Service holes in a linear module's aluminium body need closing against chips and dust, yet must open again for greasing and adjustment.

- Holes: 10 mm in diameter, eight in each module.
- Four are in flat side walls 3.5 mm thick; moving parts pass just behind the wall.
- Four are in end faces, at the bottom of a counterbore 12.8 mm in diameter and 1 mm deep. A screw head lies 3.5 mm below the counterbore's floor, and nothing may stand above the end face.
- Fitted by thumb, taken out with a small blade and used again.
- No load beyond vibration; 10 to 45 °C, occasional grease.
- 12,000 a year, one kind for both places.

Twelve thousand a year, all alike, justify a small mould, and soft LDPE gives a push fit that survives reuse.

The head is 12 mm across and 1 mm thick, so it finishes flush in the counterbored holes. The shank is 2.8 mm long, which keeps it within the 3.5 mm wall and clear of the screw heads.

Holding by a plain shank alone would depend closely on its diameter. I make the shank 10.05 mm and add twelve small ribs that measure 10.2 mm across. They squash locally, so the plug grips without a hard push. The ribs taper off near the tip to lead it in.

The shank is hollow, with a wall of about 1 mm to match the head, so it cools evenly and can flex. Its inside tapers for the core. A 0.4 mm bevel under the head's rim lets a blade in.

The part in CadQuery (millimetres):

```python
"""Plug."""

import cadquery as cq

PLUG_HOLE = 10
PLUG_GRIP, PLUG_RIBS, PLUG_OVER_RIBS, PLUG_BEVEL = 0.05, 12, 10.2, 0.4  # each plug holds by its ribs; a blade goes under its bevelled head
PLUG_D = 12
PLUG_HEAD = 1
PLUG_SHANK = 2.8


def turned(*outline):
    """A body of revolution about z from (radius, z) corners."""
    return cq.Workplane("XZ").polyline(outline).close().revolve(360, (0, 0, 0), (0, 1, 0))


r, shank, rib = PLUG_D / 2, (PLUG_HOLE + PLUG_GRIP) / 2, 0.5
plug = turned((0, 0), (shank - 1.1, 0), (shank - 1, -PLUG_SHANK), (shank - 0.3, -PLUG_SHANK), (shank, 0.6 - PLUG_SHANK), (shank, 0),
              (r - PLUG_BEVEL, 0), (r, PLUG_BEVEL), (r, PLUG_HEAD - 0.3), (r - 0.3, PLUG_HEAD), (0, PLUG_HEAD))
one_rib = turned((0, 0), (rib, 0), (rib, 1.2 - PLUG_SHANK), (0.2, 0.7 - PLUG_SHANK), (0, 0.7 - PLUG_SHANK)).val()
ribs = (
    cq.Workplane("XY")
    .polarArray(PLUG_OVER_RIBS / 2 - rib, 0, 360, PLUG_RIBS)
    .eachpoint(lambda loc: one_rib.moved(loc))
)

result = plug.union(ribs)
```
